A pallet truck's leg stands on small rollers, each turning between two upright plates. Design the fixed axle that carries one roller and ties its plates together.

Measured along the axle from the roller's middle:
- Two ball bearings, 20 × 47 × 14 mm, have their outer faces at ±30 mm. Their inner rings measure 28.6 mm outside and must not move along the axle.
- The plates' inner faces are at ±33 mm. Each plate is 10 mm thick, with a 16 mm hole.
- A loose 2.9 mm spacer fills the space between each bearing and its plate.
- The roller is bored to 42 mm between the bearings.

Load: 5.5 kN, shared by the bearings; the axle stands still. It works close to a dusty floor. 400 a year.

The axle must hold two bearings and two plates in line, so every diameter is turned about one axis from C45 bar, then blackened.

The middle is 25 mm thick and 32 long. Its shoulders stop the inner rings at ±16 mm and stay inside the rings' 28.6 mm, clear of the turning parts. The 20 mm seats run on to ±33 mm, where their end faces set the plates 66 mm apart. With the spacers, that holds the bearings without grooves or clips.

The ends are 16.04 mm, a press fit in the 16 mm holes, and finish flush with the plates at ±43 mm. A 0.6 mm chamfer starts them.

Each bearing puts 2.75 kN 15 mm inside the middle of its plate. That is 41 N m, or 52 MPa in the 20 mm seat, so plain C45 needs no hardening.

CAD program (FreeCAD, mm):

```python
"""Roller axle."""

import FreeCAD as App
import Part
from FreeCAD import Vector

BOGIE_T = 10
BOGIE_Y = 33
ROLLER_W = 60
ROLLER_BEARING = (20, 47, 14)
AXLE_END = 16


def axle_profile():
    """The outline as (radius, z), symmetric about z = 0."""
    seat, end = ROLLER_W / 2 - ROLLER_BEARING[2], BOGIE_Y + BOGIE_T
    r = AXLE_END / 2 + 0.02
    half = [(0, -end), (r - 0.6, -end), (r, 0.6 - end), (r, -BOGIE_Y), (9.5, -BOGIE_Y), (10, 0.5 - BOGIE_Y), (10, -seat), (12.5, -seat)]
    return half + [(u, -v) for u, v in reversed(half)]


points = [Vector(u, 0, v) for u, v in axle_profile()]
profile = Part.Face(Part.makePolygon(points + points[:1]))
axle = profile.revolve(Vector(0, 0, 0), Vector(0, 0, 1), 360)

result = axle
Part.show(result)
```
